Twin wheels under a heavy transporter share their load by rocking together on a pin. This leg joins the pin to the wheels' common axle and carries 116 kN.

Heights are from the floor. The pin, 50 mm in diameter, runs lengthwise at 318 mm between two cheeks 214.8 mm apart. It turns in two flanged bushes that need 60 mm seats, 55 mm deep; their flanges are 75 mm across and 5 mm thick. The axle runs crosswise at 203.2 mm. It has an 80 mm press seat and a flange 140 mm across and 10 mm thick, with four M12 bolts on a 115 mm circle. The wheels' inner faces are 126 mm apart. Two bars, their faces 46 mm either side of the centre plane between 446 and 484 mm up, must end the rocking at 3°. Eight are needed a year.

Two bores at right angles in one solid block do the whole job, so the leg is a sawn piece of S355 bar, 76.2 × 203.2 × 355 mm, with no welds in the load path.

The 76.2 mm thickness just seats the 75 mm bush flanges. With the axle's flange and bolt heads it still fits between the wheels. The 203.2 mm width leaves 0.8 mm of end play at each bush. The axle's seat bears 116,000 / (80 × 76.2) = 19 MPa.

Beside the 60 mm bore only 8.1 mm of wall remains. That is acceptable because the pin presses downward, into the 44.8 mm of solid steel between the bores. The thin walls carry only side forces from the wheels and what the stops put in.

The leg's top is at 470 mm. Its corner then reaches 38.1 cos 3° + 152 sin 3° = 46 mm sideways, where the bars stand. Bores are honed with 1 mm lead-ins, and the M12 threads are 20 mm deep.

The model, in CadQuery:

```python
"""Load leg. It rocks on a pin across the axle, so that the twin wheels share their load.

x runs along the axle, y along the pin; z = 0 is the leg's underside, 115 mm above the floor.
"""

import cadquery as cq

INCH = 25.4
T76 = 76.2
PITCH = {12: 1.75}
LEAD_IN = 1
PIVOT_SEAT_D = 60
WHEEL_R = 8 * INCH
AXLE_D = 80
AXLE_PCD = 115
LOAD_LEG_W, LOAD_LEG_Z, LOAD_LEG_TOP = 8 * INCH, 115, 470
PENDULUM_Z = 318


def tap(d, depth):
    """A blind thread, with the tapping drill three pitches deeper."""
    pitch = PITCH[d]
    core, floor = (d - pitch) / 2, -depth - 3 * pitch
    return (
        cq.Workplane("XZ")
        .polyline([(0, 0), (d / 2, 0), (d / 2, -depth), (core, -depth), (core, floor), (0, floor - 0.6 * core)])
        .close()
        .revolve(360, (0, 0, 0), (0, 1, 0))
        .val()
    )


axle = (T76 / 2, 0, WHEEL_R - LOAD_LEG_Z)
mouth = (0, LOAD_LEG_W / 2, PENDULUM_Z - LOAD_LEG_Z)

thread = tap(12, 20)
threads = (
    cq.Workplane("YZ", origin=axle)
    .polarArray(AXLE_PCD / 2, 45, 360, 4)
    .eachpoint(lambda loc: thread.moved(loc), True)
)

leg = (
    cq.Workplane("XY")
    .box(T76, LOAD_LEG_W, LOAD_LEG_TOP - LOAD_LEG_Z, centered=(True, True, False))
    .faces(">X")
    .workplane(origin=axle)
    .cskHole(AXLE_D, AXLE_D + 2 * LEAD_IN, 90)
    .cut(threads)
    .faces(">Y")
    .workplane(origin=mouth)
    .hole(PIVOT_SEAT_D)
    .faces("<Y or >Y")
    .edges("%CIRCLE")
    .chamfer(LEAD_IN)
)

result = leg
```
